This body carries the spindle of a 17-bit optical encoder, 3,000 a year, at about 95 °C. From its rear face: a glass disc of 40 mm turns 3.5 mm behind it, on a spindle in two 8 x 16 x 5 mm bearings, held by retaining compound round their outer rings and 8.5 mm apart between centres, the rear one ending 1.5 mm behind the face; a detector board of 32 by 15 mm lies on the face, centred 17.5 mm below the axis, held by M2 screws at (±12, -13.5), with soldered pins under it; and a 64 mm dust ring is held by four M2.5 on a 56 mm circle at 45°. In front it centres in a 62 mm bore, fixed by M3 screws on a 72 mm circle at 35°, 145° and 270°, and a turning coupling begins 14 mm ahead of the rear face.

Disc and detector need one true body, so I turn it from 6061-T6 bar and then drill and mill it. The flange is 80 mm across and 5 mm thick, with a 61.96 mm pilot in front.

Both bearings share one 16.02 mm bore, cut right through from the rear to a 1 mm lip, so they line up by themselves. The bore is longer than the flange is thick. A 26 mm hub carries it forward to 13 mm, 1 mm short of the coupling, and a 19 mm boss carries it 1.5 mm to the rear. The boss clears the detector board by 0.5 mm.

The board's solder points must not touch metal. A T-shaped well, 1.5 mm deep, lies under it and leaves only two corners round the M2 screws as seats. Those corners still set the board's height from the turned face. The M3 holes keep the uneven spacing, so the body fits one way only.

The part in build123d (millimetres):

```python
"""Encoder housing."""

import math
from build123d import *

CLEAR = {2: 2.2, 2.5: 2.7, 3: 3.4, 4: 4.5, 5: 5.5, 10: 11, 12: 13.5}
LEAD_IN = 0.5
PILOT_PLAY = 0.04
BEARING_PLAY = 0.02
SMALL_BEARING = (8, 16, 5)
POST_ANGLES = (35, 145, 270)
POST_PCD = 72
HOUSING_D = 80
HOUSING_T = 5
HOUSING_PILOT_D = 62
HOUSING_PILOT_H = 1.5
HOUSING_HUB_D = 26
HOUSING_L = 13
HOUSING_LIP_D = 14
HOUSING_BOSS_D, HOUSING_BOSS_H = 19, 1.5
BEARING_GAP = 3.5
SMALL_BEARINGS_Z = (HOUSING_BOSS_H - 2 * SMALL_BEARING[2] - BEARING_GAP, HOUSING_BOSS_H - SMALL_BEARING[2])
BOARD_PCD = 56
DETECTOR_L = 32
DETECTOR_W = 15
DETECTOR_Y = -17.5
DETECTOR_SCREWS = [(-12, -13.5), (12, -13.5)]
DETECTOR_LAND, WELL_DEEP, WELL_MARGIN, WELL_CORNER = 2.4, 1.5, 0.5, 2  # the board lies on two copper-free corners, to this far past each screw; under the rest is air


def polar(radius, angle):
    return radius * math.cos(math.radians(angle)), radius * math.sin(math.radians(angle))


def circle_of(count, radius, first):
    return [polar(radius, first + 360 * k / count) for k in range(count)]


POST_SCREWS = [polar(POST_PCD / 2, angle) for angle in POST_ANGLES]
BOARD_SCREWS = circle_of(4, BOARD_PCD / 2, 45)


def half_section(points):
    """A half section for revolving about z, from (radius, z) or (radius, z, fillet) corners."""
    with BuildSketch() as section:
        with BuildLine():
            Polyline(*[p[:2] for p in points], close=True)
        make_face()
        for r, z, radius in (p for p in points if len(p) == 3):
            fillet(section.vertices().sort_by_distance((r, z, 0))[0], radius)
    return Plane.XZ * section.sketch


HOUSING_PILOT_R, SMALL_SEAT_R = (HOUSING_PILOT_D - PILOT_PLAY) / 2, (SMALL_BEARING[1] + BEARING_PLAY) / 2
HOUSING_OUTSIDE = [(HOUSING_HUB_D / 2 - LEAD_IN, -HOUSING_L), (HOUSING_HUB_D / 2, LEAD_IN - HOUSING_L), (HOUSING_HUB_D / 2, -HOUSING_T - HOUSING_PILOT_H),
                   (HOUSING_PILOT_R - 0.3, -HOUSING_T - HOUSING_PILOT_H), (HOUSING_PILOT_R, 0.3 - HOUSING_T - HOUSING_PILOT_H), (HOUSING_PILOT_R, -HOUSING_T),
                   (HOUSING_D / 2, -HOUSING_T)]
HOUSING_BACK = [(HOUSING_BOSS_D / 2, HOUSING_BOSS_H), (HOUSING_BOSS_D / 2, 0), (HOUSING_D / 2 - 0.3, 0), (HOUSING_D / 2, -0.3)]
HOUSING_INSIDE = [(SMALL_SEAT_R + 0.3, HOUSING_BOSS_H), (SMALL_SEAT_R, HOUSING_BOSS_H - 0.3), (SMALL_SEAT_R, SMALL_BEARINGS_Z[0]), (HOUSING_LIP_D / 2, SMALL_BEARINGS_Z[0]),
                  (HOUSING_LIP_D / 2, -HOUSING_L)]
WELL_BAR, WELL_STEM = DETECTOR_L / 2 + WELL_MARGIN, DETECTOR_SCREWS[1][0] - DETECTOR_LAND
WELL_FOOT, WELL_STEP, WELL_TOP = DETECTOR_Y - DETECTOR_W / 2 - WELL_MARGIN, DETECTOR_SCREWS[1][1] - DETECTOR_LAND, DETECTOR_Y + DETECTOR_W / 2

with BuildPart() as housing:
    revolve(half_section(HOUSING_OUTSIDE + HOUSING_BACK[::-1] + HOUSING_INSIDE), Axis.Z)
    with Locations(*POST_SCREWS):
        Hole(CLEAR[3] / 2)
    with Locations(*BOARD_SCREWS):
        Hole(2.5 / 2)
    with Locations(*DETECTOR_SCREWS):
        Hole(2 / 2)
    with BuildSketch():
        with Locations((0, WELL_FOOT)):
            for half, top in ((WELL_BAR, WELL_STEP), (WELL_STEM, WELL_TOP)):
                RectangleRounded(2 * half, top - WELL_FOOT, WELL_CORNER, align=(Align.CENTER, Align.MIN))
    extrude(amount=-WELL_DEEP, mode=Mode.SUBTRACT)

result = housing.part
```
